Between two 400 mm switchgear panels stands a post that takes the edges of their covers and props the upper cross rail. It is hidden, in a damp indoor room. x runs from the seam, y back from the cover faces, z up from the floor.

- It stands on the floor sheet at z 2 and ends under the roof line at z 1,588. Relay boxes load it with up to 450 N. Rails lie against its front at y 25: z 652 to 680, z 1,558 to 1,586 and, right of x 2, z 347 to 387.
- Covers seat at y 25: M5 screws at x ±14, z 720, 1,132, 1,424 and 1,519, and at x 22, z 410 and 592. Studs (neck 5, head 7.8) hang at x ±14, z 622, and enter 23 mm higher.
- It goes in from the front, 25 mm low, past a slide plate that reaches x -24 between z 820 and 1,048.
- Transformers stand beyond x ±40. Their cable tees, at about z 590, go in from the front with them and come as near as x ±37 beside the post.

We need 150 a year.

Both panels' covers meet on this post, so its front is a flat strip 72 mm wide, 36 mm to each side of the seam. That leaves 4 mm to the transformers, and 1 mm to their tees on the way in. It is 2 mm galvanised sheet, cut and folded; behind the covers it needs no paint.

The right edge is folded back to y 45. A flat strip, 52 mm wide at its narrowest, would buckle between the rails at about π² × 210,000 × 35 / 878² = 94 N. With the fold, the narrowest section has about 140 mm², and 450 N gives 3.2 MPa. Its least second moment of area is about 2,400 mm⁴, so it buckles only at about π² × 210,000 × 2,400 / 878² = 6,450 N.

From z 732 to 1,120 the left side is cut back to x -16. The post then passes the slide plate with 8 mm to spare when it is put in after the drives.

The M5 threads are extruded into collars, since 2 mm of sheet holds only 2.5 turns. Two keyholes, 9 mm above and 5.4 mm in the slot, take the cover studs.

The part in FreeCAD (millimetres):

```python
"""Post. Stands behind the seam between two narrow panels."""

import math
import FreeCAD as App
import Part
from FreeCAD import Vector

NARROW_W = 400
SHEET = 2  # frame and covers; every sheet is bent at an inside radius of one thickness
COLLAR_H = 1.8  # extruded round each M5 thread in sheet
FRAME_Y, FRAME_H, POST_W = 25, 1590, 36
SCREW_IN = 14
COVER_LIFT = 23
STUD_Z = 622
DRIVE_SCREW_Z, STRIP_ROW = (720, 1132, 1424), 1519
STUD_D = 8
STUD_NECK = 5
SMALL_SCREWS = [(x, z) for x in (-178, 178) for z in (410, 592)]

BACK = Vector(0, 1, 0)


def line(a, b):
    return Part.LineSegment(a, b).toShape()


def arc(a, b, c):
    return Part.Arc(a, b, c).toShape()


def angle_section(z):
    """The section of the sheet, bent once, at that level."""
    x0, x1, y0, y1 = -POST_W, POST_W, FRAME_Y, 45
    inner, outer = SHEET, 2 * SHEET
    cx, cy = x1 - outer, y0 + outer
    k = math.sqrt(0.5)
    a = Vector(x0, y0, z)
    b = Vector(cx, y0, z)
    c = Vector(x1, cy, z)
    d = Vector(x1, y1, z)
    e = Vector(x1 - SHEET, y1, z)
    f = Vector(x1 - SHEET, cy, z)
    g = Vector(cx, y0 + SHEET, z)
    h = Vector(x0, y0 + SHEET, z)
    return Part.Face(Part.Wire([
        line(a, b),
        arc(b, Vector(cx + outer * k, cy - outer * k, z), c),
        line(c, d),
        line(d, e),
        line(e, f),
        arc(f, Vector(cx + inner * k, cy - inner * k, z), g),
        line(g, h),
        line(h, a),
    ]))


def keyhole(x, z):
    """A cover stud drops COVER_LIFT from the wide end."""
    neck = (STUD_NECK + 0.4) / 2
    wide = (STUD_D + 1) / 2
    low, high = z + 0.2, z + COVER_LIFT
    meet = high - math.sqrt(wide**2 - neck**2)
    a = Vector(x + neck, FRAME_Y, meet)
    b = Vector(x - neck, FRAME_Y, meet)
    c = Vector(x - neck, FRAME_Y, low)
    d = Vector(x + neck, FRAME_Y, low)
    outline = Part.Wire([
        arc(a, Vector(x, FRAME_Y, high + wide), b),
        line(b, c),
        arc(c, Vector(x, FRAME_Y, low - neck), d),
        line(d, a),
    ])
    return Part.Face(outline).extrude(BACK * SHEET)


top = FRAME_H - SHEET
wall = angle_section(SHEET).extrude(Vector(0, 0, top - SHEET))

# Tapped M5, extruded backward through the sheet
mouths = [Vector(s * SCREW_IN, FRAME_Y, z) for s in (-1, 1) for z in (*DRIVE_SCREW_Z, STRIP_ROW)]
mouths += [Vector(NARROW_W / 2 + x, FRAME_Y, z) for x, z in SMALL_SCREWS if x < 0]
wall = wall.multiFuse([Part.makeCylinder((5 + SHEET) / 2, SHEET + COLLAR_H, m, BACK) for m in mouths])
wall = wall.removeSplitter()
cuts = [Part.makeCylinder(5 / 2, SHEET + COLLAR_H, m, BACK) for m in mouths]

cuts += [keyhole(-SCREW_IN, STUD_Z), keyhole(SCREW_IN, STUD_Z)]

# room for the slide plate of the left panel
z0, z1 = DRIVE_SCREW_Z[0] + 12, DRIVE_SCREW_Z[1] - 12
cuts.append(Part.makeBox(POST_W - 16, SHEET, z1 - z0, Vector(-POST_W, FRAME_Y, z0)))

for tool in cuts:
    wall = wall.cut(tool)

result = wall.removeSplitter()
Part.show(result)
```
